A robot's gripper houses two motors between an end cap and a bearing block, which a frame of posts joins. Design the cover for the top and both sides. Origin: roll axis; y up, z along it.

- The cap begins at z = 63 mm and the block ends at 218. Both are 65.6 mm wide, with their top at y = 35.8 and corners rounded to 3 mm.
- Both have M4 threads in the middle of the top and in both sides at y = 10. They lie at z = 72 and 212.
- Separate hoods close the underside; their edges are at y = -4.4.
- A cable plug with an adhesive foot is stuck to the inside of one side. One of the posts runs along the gripper 2.5 mm above it.
- The cover carries no working load, but must take knocks from rubble.
- It comes off to reach the motors.
- Rain and dirt; 12 a year.

The frame carries the load, so this only has to be light, tough and easy to remove. A channel bent from 1.2 mm 5052-H32 does that. The alloy bends without cracking and dents where a brittle cover would break.

It is laser-cut flat with its six holes, bent twice and tumbled to break the edges, then painted. At 12 a year no special tool is justified.

Inside it fits the cap and block: 65.6 mm wide, which makes 68 outside, and 155 long. The inside bend radius is 1.2 mm. The cap's and block's corners have 3 mm, so they never touch the bend and the sheet lies flat on all three faces.

The sides end at y = -4, which leaves a 0.4 mm seam to the hoods, so the hoods can come off alone. The cover can too, once the plug sits on the post: stuck to the cover's side, it catches under that post after 2.5 mm of lift. The wiring's designer is therefore asked to stick its foot to the post's flat that faces the roll axis, with a 2.5 mm cable tie round both and the tie's head underneath, where there is room for it. The post's thread decides where its flats stop, so the frame's designer is asked to have them milled after that post has been screwed tight into the cap once and marked. The plug's axis goes to x = 15.5 and y = 27, which is 2.5 mm lower than the post's. Level with the post it would leave 0.3 mm to the cover's top, and straight under the post 0.3 mm to its side, too little for the tie. Here the cover clears the plug by 2.8 mm and the post by 1.3, and the tie is about 1.1 thick. The cover's own shape suits this as it is. Six 4.5 mm holes take M4 button screws, three at each end. Their play takes up the bending tolerance.

CAD program (CadQuery, mm):

```python
"""Gripper shell."""

import cadquery as cq

CLEARANCE = {2.5: 2.9, 3: 3.4, 4: 4.5, 5: 5.5, 6: 6.6}
HAND_Z = (63, 218)
HAND_X = 34
HAND_Y = (-44, 37)
HAND_SEAM = -4
HAND_T = 1.2


def block(t, r):
    """The hand's outline drawn in by t, with its two back corners rounded by r."""
    return (
        cq.Workplane("XY", origin=(0, HAND_SEAM, HAND_Z[0]))
        .box(2 * (HAND_X - t), HAND_Y[1] - t - HAND_SEAM, HAND_Z[1] - HAND_Z[0], centered=(True, False, False))
        .edges("|Z and >Y")
        .fillet(r)
    )


TOP_ROW = HAND_Z[0] + 9
LOW_ROW = HAND_Z[1] - 6


def make_gripper_shell():
    shell = block(0, 2 * HAND_T).cut(block(HAND_T, HAND_T))
    side_holes = (
        cq.Workplane("YZ")
        .pushPoints([(10, TOP_ROW), (10, LOW_ROW)])
        .circle(CLEARANCE[4] / 2)
        .extrude(HAND_X, both=True)
    )
    back_holes = (
        cq.Workplane("XZ", origin=(0, HAND_Y[1], 0))
        .pushPoints([(0, TOP_ROW), (0, LOW_ROW)])
        .circle(CLEARANCE[4] / 2)
        .extrude(HAND_T)
    )
    return shell.cut(side_holes).cut(back_holes)


result = make_gripper_shell()
```
